This slider carries one finger of a gripper. It moves 2 mm outward in a greased brass slot, 10 x 10 mm, each within 0.015 mm either way, closed in front by a 3 mm plate with a window 5.6 mm high. At the window's height, a groove 1.4 mm deep runs across the plate's whole rear face, with its edges bevelled 0.55 mm.

Zero is the slot's front plane, the gripper's middle and the slot's mid-height; positions are with the jaws shut. The opposite slider meets this one at the middle. The finger's root is 3 mm thick and lies centrally in height, from 3 to 10 mm out. It comes through the window, ends 8.5 mm behind zero, and takes an M3 screw from below, 3.5 mm behind zero. Its long edges are bevelled 0.6 mm, and its rear corners are clipped 1.8 mm. A lever's round end, 3.5 mm across and 3 mm thick, enters from the rear, 13 mm out and about 5 mm behind zero.

The finger is loaded sideways with 44 N, 28 mm ahead of zero, where it may rock 0.2 mm up or down at most. The window ends 19.7 mm out and the head 22 mm out. 1,000 a year, in abrasive dust.

The load sits 33 mm ahead of the lever's push, so it tries to cock the slider. A length of 21.2 mm uses nearly all of the head's half width and keeps the force at each end to 44 x 33 / 21 = 69 N.

Rocking is a matter of fit. The block is ground to 9.97 mm high, and 0.03 mm of play over 9.35 mm of flat gives 0.11 mm at the finger's tip. In the widest slot, 10.015 mm, the play is 0.045 mm and the tip rocks 0.16 mm, within the 0.2 mm allowed. The block may be ground no lower than 9.96 mm, which gives 0.19 mm there. It is milled from 16MnCr5 and case-hardened against the dust, with the M3 thread kept soft.

A tongue 5 mm high reaches 5.5 mm forward through the window. It lengthens the finger's seat from 8.5 to 14 mm. The seat is a channel 7.04 mm wide, open below so that finger and screw head go in from there, with 3.5 mm of steel above for the thread. The lever's socket is 3.6 mm wide, flared at the rear, and 1.2 mm of wall parts it from the channel.

The model, in build123d:

```python
"""Far slider."""

from math import asin, cos, degrees, radians, sin
from build123d import *

RUN = 0.04  # play of the finger's root, added to the channel's width
LEAD = 0.3  # bevel of the block's long edges
DEBURR = 0.1  # the socket's mouth is rounded by this much less than half the socket's width
SLOT = 10
PIVOT_X = 15
PIVOT_PITCH = 24
GRIP_STROKE = 2
ARM = 9.7
ARM_OFFSET = 2
KNUCKLE_D = 3.5
KNUCKLE_PLAY = 0.1
SWING = degrees(asin(GRIP_STROKE / 2 / ARM))
JAW_KNUCKLE = (PIVOT_X - ARM * cos(radians(SWING)) - ARM_OFFSET * sin(radians(SWING)),
               PIVOT_PITCH / 2 - ARM * sin(radians(SWING)) + ARM_OFFSET * cos(radians(SWING)))
SOCKET_W = KNUCKLE_D + KNUCKLE_PLAY
SLIDER_OUT = 21.2  # the sliders meet in the middle
SLIDER_PLAY, SLIDER_END_PLAY = 0.03, 0.05  # between the slot's walls, and between its floor and the front plate
TONGUE_X, TONGUE_OUT, TONGUE_H = -5.5, 16.2, 5
TONGUE_R, ROOT_R = 2.1, 0.5  # inside corners of the hardened slider
SOCKET_X, SOCKET_ROOF, SOCKET_LEAD = 5, 2.1, 0.8  # the round end, the roof and the mouth of the lever's socket
FINGER_T = 3
ROOT_OUT = 10
TANG_W = 7
TANG_END = 8.5
CHANNEL_R = 1.6
FINGER_SCREW = 3
FINGER_SCREW_X = 3.5
TANG_Y = ROOT_OUT - TANG_W / 2
CHANNEL_W = TANG_W + RUN


def slider_plan(stock=0):
    """The block and its tongue from above; stock is left on the two guide faces."""
    front, rear = SLIDER_END_PLAY / 2 - stock, SLOT - SLIDER_END_PLAY / 2 + stock
    with BuildSketch() as plan:
        Polygon((TONGUE_X, 0), (rear, 0), (rear, SLIDER_OUT), (front, SLIDER_OUT),
                (front, TONGUE_OUT), (TONGUE_X, TONGUE_OUT), align=None)
        fillet(plan.vertices().sort_by_distance((front, TONGUE_OUT, 0))[0], TONGUE_R)
    return plan.sketch


def tang_channel(length=2 * SLOT, stock=0):
    """From its closed end forward; stock is left on the flanks."""
    with BuildSketch() as channel:
        with Locations((TANG_END - length / 2, TANG_Y)):
            RectangleRounded(length, CHANNEL_W - 2 * stock, CHANNEL_R)
    return channel.sketch


def lever_socket():
    with BuildSketch() as socket:
        SlotCenterPoint((SLOT, JAW_KNUCKLE[1]), (SOCKET_X, JAW_KNUCKLE[1]), SOCKET_W)
    return socket.sketch


def socket_mouth():
    """A square on its corner, which flares the socket at the slider's rear face."""
    with BuildSketch() as mouth:
        with Locations((SLOT + SOCKET_W / 2, JAW_KNUCKLE[1])):
            RegularPolygon(SOCKET_W + SOCKET_LEAD, 4)
        fillet(mouth.vertices(), SOCKET_W / 2 - DEBURR)
    return mouth.sketch


def open_below(outline, roof):
    """The room of a pocket from the slider's underside, rounded at its roof."""
    with BuildPart() as room:
        extrude(Pos(0, 0, roof) * outline, -SLOT)
        fillet(room.edges().group_by(Axis.Z)[-1], ROOT_R)
    return room.part


with BuildPart() as slider:
    with BuildSketch(Plane.XZ) as profile:
        with Locations((SLOT / 2, 0)):
            Rectangle(SLOT - SLIDER_END_PLAY, SLOT - SLIDER_PLAY)
        chamfer(profile.vertices(), LEAD)
        with Locations((TONGUE_X, 0)):
            Rectangle(SLOT, TONGUE_H, align=(Align.MIN, Align.CENTER))
        fillet(profile.vertices().filter_by(lambda v: v.X > 0 and abs(v.Y) < TONGUE_H / 2 + LEAD), ROOT_R)
    extrude(amount=-SLIDER_OUT)
    extrude(slider_plan(), SLOT, both=True, mode=Mode.INTERSECT)
    # The tang's channel and the knuckle's socket are open below
    add(open_below(tang_channel(), FINGER_T / 2), mode=Mode.SUBTRACT)
    add(open_below(lever_socket(), SOCKET_ROOF), mode=Mode.SUBTRACT)
    add(open_below(socket_mouth(), SOCKET_ROOF), mode=Mode.SUBTRACT)
    # The thread is plugged in the furnace, so that it takes no case
    with Locations((FINGER_SCREW_X, TANG_Y)):
        Hole(FINGER_SCREW / 2)

result = slider.part
```
